Needed: a handle for the end of a clamp spindle on a laboratory stand, spun by the fingertips for about a dozen turns and then nipped tight.

- The spindle ends in a steel tang 7 mm long and 3.7 mm in diameter, with two flats 2.6 mm apart. Its round sides have a knurl, raised above that diameter.
- The handle goes on from the end, after both moving jaws are on the spindle. It must then stay on without a screw.
- It may not reach past the inner end of the tang, where a moving jaw comes close.
- Torque: up to 0.3 N m.
- The outer end should be closed.
- Wiped with detergent and 70% ethanol, at room temperature.
- 30,000 a year, cheap.

A flat bar handle spins quickly under one fingertip and still gives leverage. It is 28 mm long and its straight sides 21.5 mm, so 0.3 N m takes only 300 / 21.5 = 14 N near each end. It is 6.5 mm wide and 8 mm high, with rounded ends and a 1.5 mm radius round the top.

It is moulded in acetal (POM) with a blind hole shaped like the tang. The hole is 0.05 mm smaller than the tang, both across the round and across the flats, so the knob is pushed on and grips, helped by the knurl, while the flats take the torque. It is 7.3 mm deep, so the knob reaches the inner end of the tang before the tang meets the bottom.

The fit rules out ABS, which is common for knobs. The tang keeps the hole stretched by at least 0.05 / 3.65 = 1.4%, and ABS held at such a stretch can crack when it is wiped with ethanol. Acetal bears both the stretch and the ethanol. It shrinks by about 2% in the mould, where ABS shrinks by about 0.5%, so the mould is cut larger to suit. The model below has the finished sizes, without that allowance.

A 9 mm hub, standing 1 mm above the bar, keeps about 2.6 mm of plastic round the hole and closes the end. Four round pockets, 3.4 mm wide and 6 mm deep, are cored from below, so that the bar's thick parts do not sink.

CAD program (FreeCAD, mm):

```python
"""Prong knob, moulded in acetal (POM). Finished sizes: the mould adds the shrinkage."""

import math

import FreeCAD as App
import Part
from FreeCAD import Vector

DRAFT = 1.5
NECK_D = 3.7
SPINDLE_END = 33.5
TANG = 2.6
KEY_Y, KEY_L, KEY_W, KEY_H, KEY_HUB, KEY_GRIP = 26.5, 28, 6.5, 8, 9, 0.05


def slot(x, r, z):
    """Slot outline at height z, with end arcs of radius r centred at -x and x."""
    return Part.Wire([
        Part.LineSegment(Vector(-x, -r, z), Vector(x, -r, z)).toShape(),
        Part.Arc(Vector(x, -r, z), Vector(x + r, 0, z), Vector(x, r, z)).toShape(),
        Part.LineSegment(Vector(x, r, z), Vector(-x, r, z)).toShape(),
        Part.Arc(Vector(-x, r, z), Vector(-x - r, 0, z), Vector(-x, -r, z)).toShape(),
    ])


def top_edges(shape, z):
    """Edges lying at the top height z."""
    return [e for e in shape.Edges if e.CenterOfMass.z > z - 0.01]


slope = math.tan(math.radians(DRAFT))
end_x = (KEY_L - KEY_W) / 2

knob = Part.makeLoft(
    [slot(end_x, KEY_W / 2, 0), slot(end_x, KEY_W / 2 - KEY_H * slope, KEY_H)],
    True, True)
knob = knob.makeFillet(1.5, top_edges(knob, KEY_H))

hub = Part.makeCone(KEY_HUB / 2, KEY_HUB / 2 - 0.3, KEY_H + 1)
hub = hub.makeFillet(0.8, top_edges(hub, KEY_H + 1))
knob = knob.fuse(hub).removeSplitter()

pocket_h = KEY_H - 2
pocket = Part.makeCone(1.7, 1.7 - pocket_h * slope, pocket_h)
pocket = pocket.makeFillet(0.6, top_edges(pocket, pocket_h))
knob = knob.cut([pocket.translated(Vector(x, 0, 0)) for x in (-end_x, -6, 6, end_x)])

bore_h = SPINDLE_END - KEY_Y + 0.3
flat_w = TANG - KEY_GRIP
bore = Part.makeCylinder((NECK_D - KEY_GRIP) / 2, bore_h).common(
    Part.makeBox(NECK_D, flat_w, bore_h, Vector(-NECK_D / 2, -flat_w / 2, 0)))
knob = knob.cut(bore)

result = knob
Part.show(result)
```
